Four cylinders on each harvester head, two that tilt it and two that close its roller arms, push on a pin that can be reached from one side only. Design one pin for all four places: 600 a year.

The pin passes through two lugs, 15 mm thick and 42 mm apart, with 30 mm reamed holes. Between them sits the rod's eye, 40 mm wide, which has a hardened, greased bush and swings on the pin. On the open side a flat lock plate lies on the lug and over the pin's end. It is held by an M12 x 25 bolt into the pin, through 4 mm of plate, and by a second bolt into the lug.

The stronger cylinder pushes with 108 kN, thousands of times a week. Depots must be able to pull the pin out with hand tools after a season of rust.

Bending decides here, not shear. With the eye's load spread over 40 mm and the lugs' middles 57 mm apart, the moment is 54 kN × 18.5 mm = 1.0 kNm, which is 376 MPa in a 30 mm pin. Shear is only 76 MPa in the solid pin, and 92 MPa at the open side's lug, where the M12 thread leaves 590 mm² of it. Plain S355 would yield, so the pin is 42CrMo4.

It is turned, then induction hardened and ground, because the bush rubs on it. Ground to 29.92 mm, it slides into the reamed holes by hand.

At 72 mm it ends flush with both lugs, and the lock plate lies flat on lug and pin together. There is no head, which suits a place that is open on one side.

The M12 thread is 24 mm deep for the 21 mm of bolt that enter. The drilled hole stops short of the middle, where the bending is greatest. The same thread takes a puller screw. The leading end has a 2 mm chamfer to find the second lug.

The model, in CadQuery:

```python
"""Rod pin."""

import math
import cadquery as cq

PLAY = 0.08  # off the shaft of a running fit
COARSE = {3: 0.5, 4: 0.7, 5: 0.8, 6: 1, 8: 1.25, 10: 1.5, 12: 1.75, 16: 2, 20: 2.5, 24: 3}
PIN_D = 30
LUG_T = 15
LUG_GAP = 42
PIN_GRIP = LUG_GAP + 2 * LUG_T


def tan(angle):
    return math.tan(math.radians(angle))


def tapped(diameter, depth):
    """A blind thread down from the origin, with the drill's run-out beyond it."""
    drill = diameter - COARSE[diameter]
    drill_depth = depth + 3 * COARSE[diameter]
    return (
        cq.Workplane("XZ")
        .polyline([
            (0, 0),
            (diameter / 2, 0),
            (diameter / 2, -depth),
            (drill / 2, -depth),
            (drill / 2, -drill_depth),
            (0, -drill_depth - drill / 2 / tan(70)),
        ])
        .close()
        .revolve(360, (0, 0, 0), (0, 1, 0))
    )


diameter = PIN_D
length = PIN_GRIP
thread = 12

pin = (
    cq.Workplane("XY")
    .circle((diameter - PLAY) / 2)
    .extrude(-length)
    .faces(">Z").edges().chamfer(1)
    .faces("<Z").edges().chamfer(2)
    .cut(tapped(thread, 2 * thread))
)

result = pin
```
